Hold a battery pack down on the steel floor of a portable sports machine that gets thrown about in car boots. The pack weighs 2.3 kg and measures 190 mm across, 100 front to back and 68 high; from its centre on the floor, M3 threads lie at x ±110, y ±12, and a plug 16 mm wide sticks out of its left end at y 34, 53 mm up. A foam pad of 170 x 40 x 10 mm lies on top and should be squeezed to 6.7 mm. Allow for 5 g in any direction, which is 113 N, and for 3,000 a year.

The pack has to be held in all directions, yet come out with four screws. A hat folded from 2 mm DC01 does this in one piece, laser-cut and bent without a tool of its own.

Its crown lies 68 + 6.7 = 74.7 mm above the floor, so the screws squeeze the foam by a third and the pack can't rattle. The two legs pass the pack's ends with 0.5 mm to spare and stop it sideways. In front and behind, a lip 50 mm wide reaches 15 mm below the pack's top and stops it sliding out.

The strap is 44 mm wide. Its edge is 22 mm from the middle and the plug begins at 26, so the battery can be unplugged with the strap in place. An upward jolt of 113 N puts 28 N on each screw by plain sharing. But the legs pull 13.5 mm inside the screws and the feet end 8.5 mm outside them, so prying can raise this to 28.2 x 22 / 8.5 = 73 N. An M3 screw holds over 1,000 N.

The part in build123d (millimetres):

```python
"""Battery strap. The origin is the middle of the crown's underside, 74.7 mm above the floor, over the pack's centre."""

from collections import namedtuple
from build123d import *

WALL = 3
TRAY_Z = 53
CHASSIS_T = 5
CHASSIS_Z = TRAY_Z + WALL
CHASSIS_TOP = CHASSIS_Z + CHASSIS_T
BATTERY, BATTERY_Y = (190, 100, 68), 52
STRAP_T = 2
STRAP_W = 44
STRAP_PLAY = 0.5
PAD_SQUEEZED = 6.7
STRAP_SCREWS = [(s * 110, BATTERY_Y + k * 12) for s in (-1, 1) for k in (-1, 1)]
CLEAR = {3: 3.4, 4: 4.5, 5: 5.5, 6: 6.6, 8: 9}  # holes that screws pass
Flange = namedtuple("Flange", "at heading width angle face flanges", defaults=[()])
Sheet = namedtuple("Sheet", "thickness face flanges", defaults=[()])


def folded(sheet):
    t = sheet.thickness
    with BuildPart() as part:
        extrude(sheet.face, amount=t, dir=(0, 0, 1))
        for flange in sheet.flanges:
            root, hinge = Pos(*flange.at) * Rot(0, 0, flange.heading - 90), 2 * t if flange.angle > 0 else -t
            with BuildPart(mode=Mode.PRIVATE) as bend:
                with BuildSketch(Plane.XZ):
                    Rectangle(flange.width, t, align=(Align.CENTER, Align.MIN))
                revolve(axis=Axis((0, 0, hinge), (flange.angle, 0, 0)), revolution_arc=abs(flange.angle))
            leg = folded(Sheet(t, flange.face, flange.flanges))
            add([root * bend.part, root * Pos(0, 0, hinge) * Rot(flange.angle, 0, 0) * Pos(0, 0, -hinge) * leg])
    return part.part


def leaf(width, length, holes=(), corner=0):
    """A rectangular flange with holes (x, y, diameter) and, if its end is free, round corners."""
    with BuildSketch() as face:
        Rectangle(width, length, align=(Align.CENTER, Align.MIN))
        if corner:
            fillet(face.vertices().group_by(Axis.Y)[-1], corner)
        for x, y, d in holes:
            with Locations((x, y)):
                Circle(d / 2, mode=Mode.SUBTRACT)
    return face.sketch


def rounded(corners):
    """A face from its corners (x, y, radius)."""
    with BuildSketch() as face:
        Polygon(*[c[:2] for c in corners], align=None)
        for x, y, radius in corners:
            if radius:
                fillet(face.vertices().sort_by_distance((x, y, 0))[0], radius)
    return face.sketch


STRAP_Z = CHASSIS_TOP + BATTERY[2] + PAD_SQUEEZED


def strap_sheet():
    """A hat over the battery, with a lip in front and behind."""
    t, lip = STRAP_T, 50
    x, y = (size / 2 + STRAP_PLAY - t for size in BATTERY[:2])
    quarter = [(x, STRAP_W / 2, 0), (lip / 2, STRAP_W / 2, 8), (lip / 2, y, 0)]
    half = quarter + [(-u, v, r) for u, v, r in quarter[::-1]]
    drop = STRAP_Z - CHASSIS_TOP - 3 * t
    foot = leaf(STRAP_W, 19, [(v - BATTERY_Y, u - x - 3 * t, CLEAR[3]) for u, v in STRAP_SCREWS if u > 0], 4)
    legs = [Flange((s * x, 0), 90 - 90 * s, STRAP_W, -90, leaf(STRAP_W, drop), [Flange((0, drop), 90, STRAP_W, 90, foot)]) for s in (-1, 1)]
    lips = [Flange((0, s * y), 90 * s, lip, -90, leaf(lip, 20, corner=5)) for s in (-1, 1)]
    return Sheet(t, rounded(half + [(-u, -v, r) for u, v, r in half]), lips + legs)


sheet = strap_sheet()

t = sheet.thickness
with BuildPart() as part:
    extrude(sheet.face, amount=t, dir=(0, 0, 1))
    for flange in sheet.flanges:
        root, hinge = Pos(*flange.at) * Rot(0, 0, flange.heading - 90), 2 * t if flange.angle > 0 else -t
        with BuildPart(mode=Mode.PRIVATE) as bend:
            with BuildSketch(Plane.XZ):
                Rectangle(flange.width, t, align=(Align.CENTER, Align.MIN))
            revolve(axis=Axis((0, 0, hinge), (flange.angle, 0, 0)), revolution_arc=abs(flange.angle))
        leg = folded(Sheet(t, flange.face, flange.flanges))
        add([root * bend.part, root * Pos(0, 0, hinge) * Rot(flange.angle, 0, 0) * Pos(0, 0, -hinge) * leg])

result = part.part
```
